Each of the three belt axes in a screwdriving robot has an idler block that slides outward to tension the belt. A screw pulls it, and this part is the fixed point for that screw.

Measured from the idler's axis at mid-adjustment, and from the floor it slides on:
- The block's end face is at 32 mm and moves up to 2.75 mm either way. It has an M4 thread on the centreline, 7.5 mm above the floor.
- The floor is aluminium, at least 5 mm thick, in a channel 34 mm wide. It has two M3 threads at 38.5 mm, 8 mm either side of the centreline.
- Each belt strand is set to 40 N and can reach 136 N, so the screw may pull toward the idler with 272 N.
- Room, screw heads included: out to 49 mm, and 20 mm high.
- The screw is turned from the outer end.

One design serves all axes: 1,200 a year.

A plain block does this: 7 mm along the belt, 24 wide and 11.5 high, milled from aluminium 6061 and tumbled.

Its inner face is at 35 mm. The idler block comes out to 34.75, so 0.25 mm remains at full adjustment. The 7 mm thickness carries the 5.5 mm heads of two M3 screws. The M4 jack screw passes through a 4.5 mm clearance hole and pulls by its head alone. That head is 7 mm across and reaches 11 mm above the floor, just within the block's height. M3 x 16 screws then have 4.5 mm of thread in the 5 mm floor.

The pull tries to tip the block over its inner edge, 3.5 mm from the M3 screws. That takes 272 x 7.5 / 3.5 = 583 N, or 291 N a screw. On 5 mm² of thread section this is 58 MPa, which is little for a steel screw.

CAD program (FreeCAD, mm):

```python
"""Jack anchor."""

import FreeCAD as App
import Part
from FreeCAD import Vector

SIDES = (-1, 1)
UP = Vector(0, 0, 1)
RIGHT = Vector(1, 0, 0)
IDLER_HALF = 12
ANCHOR_X, ANCHOR_H, JACK_Z = (35, 42), 11.5, 7.5
ANCHOR_HOLES = [(sum(ANCHOR_X) / 2, s * 8) for s in SIDES]

CLEARANCE = {2: 2.4, 2.5: 2.9, 3: 3.4, 4: 4.5, 5: 5.5, 6: 6.6, 8: 9}

width = ANCHOR_X[1] - ANCHOR_X[0]
anchor = Part.makeBox(width, 2 * IDLER_HALF, ANCHOR_H, Vector(ANCHOR_X[0], -IDLER_HALF, 0))

bores = [Part.makeCylinder(CLEARANCE[3] / 2, ANCHOR_H, Vector(x, y, 0), UP) for x, y in ANCHOR_HOLES]
bores.append(Part.makeCylinder(CLEARANCE[4] / 2, width, Vector(ANCHOR_X[0], 0, JACK_Z), RIGHT))

result = anchor.cut(bores).removeSplitter()
Part.show(result)
```
